Two slotted optical sensors mark the ends of a cassette lift's travel. Please design the piece on the moving carriage that interrupts their beams.

It mounts on the left edge of the carriage plate, which is 6 mm thick. Two M2.5 threads lie on the edge's centreline, 9 mm apart in height. Measure from the lower one. At the bottom of travel the lower beam must break 9 mm below it; at the top, the upper beam must break 13 mm above it. The beams are 214 mm apart and the travel between them is 192 mm.

Both sensor slots are 5 mm wide and centred 5.5 mm behind the threads. Their mouths are 4.9 mm to the left of the plate's edge and their floors 12.9 mm. The carriage moves at 19 mm/s in cleanroom air, and the piece carries only its own weight. We build 300 lifts a year with one each.

One piece can serve both sensors if its height makes up the difference between beam spacing and travel: 214 − 192 = 22 mm. Its lower edge breaks the lower beam and its upper edge the upper one.

It is an angle of 1 mm aluminium sheet, laser-cut and bent once. That needs no tooling at 300 a year, and 5052 takes the 1 mm inside bend well.

The screwed leg is 9 mm deep, which brings the blade's mid-plane 5.5 mm behind the screws, onto the slots' centre. The blade then has 2 mm of air on each side. It reaches 10 mm from the plate's edge, so it enters the slot by 5.1 mm and stays 2.9 mm off the floor.

Two 2.9 mm holes take the M2.5 screws; a pair keeps the flag from turning and shifting the trip heights.

The model, in FreeCAD:

```python
"""Flag. x from the carriage plate's left edge, y from the plate's front face, z up from the flag's lower edge, 9 mm below the lower thread."""

import math

import FreeCAD as App
import Part
from FreeCAD import Vector

RIGHT = Vector(1, 0, 0)
CLEAR = {2: 2.2, 2.5: 2.9, 3: 3.4, 4: 4.5, 5: 5.5, 6: 6.6, 8: 9}
COLUMN_Y = 178
LEG_Y = (-11, 19.5)
BLOCK_H = 13
CARRIAGE_T = 6
CARRIAGE_Y = COLUMN_Y + LEG_Y[0] - BLOCK_H  # the carriage plate's back, which sits on the guide rail's ball blocks
FLAG_T = 1
FLAG_BEND_R = 1
FLAG_H = 22
FLAG_REACH = 10
FLAG_SCREW_Z = (9, 18)
LIMIT_Y = 156.5
FLAG_BACK = LIMIT_Y + FLAG_T / 2 - (CARRIAGE_Y - CARRIAGE_T)


def drilled(shape, points, way, diameter, depth):
    holes = [Part.makeCylinder(diameter / 2, depth, point, -way) for point in points]
    return shape.cut(holes)


inside = FLAG_BACK - FLAG_T
bend = Vector(-FLAG_T - FLAG_BEND_R, inside - FLAG_BEND_R, 0)
diagonal = Vector(math.sqrt(0.5), math.sqrt(0.5), 0)

p1 = Vector(0, 0, 0)
p2 = Vector(0, bend.y, 0)
p3 = Vector(bend.x, FLAG_BACK, 0)
p4 = Vector(-FLAG_REACH, FLAG_BACK, 0)
p5 = Vector(-FLAG_REACH, inside, 0)
p6 = Vector(bend.x, inside, 0)
p7 = Vector(-FLAG_T, bend.y, 0)
p8 = Vector(-FLAG_T, 0, 0)

section = Part.Wire([
    Part.LineSegment(p1, p2).toShape(),
    Part.Arc(p2, bend + diagonal * (FLAG_BEND_R + FLAG_T), p3).toShape(),
    Part.LineSegment(p3, p4).toShape(),
    Part.LineSegment(p4, p5).toShape(),
    Part.LineSegment(p5, p6).toShape(),
    Part.Arc(p6, bend + diagonal * FLAG_BEND_R, p7).toShape(),
    Part.LineSegment(p7, p8).toShape(),
    Part.LineSegment(p8, p1).toShape(),
])
flag = Part.Face(section).extrude(Vector(0, 0, FLAG_H))
flag = drilled(flag, [Vector(0, CARRIAGE_T / 2, z) for z in FLAG_SCREW_Z], RIGHT, CLEAR[2.5], FLAG_T)

result = flag
Part.show(result)
```
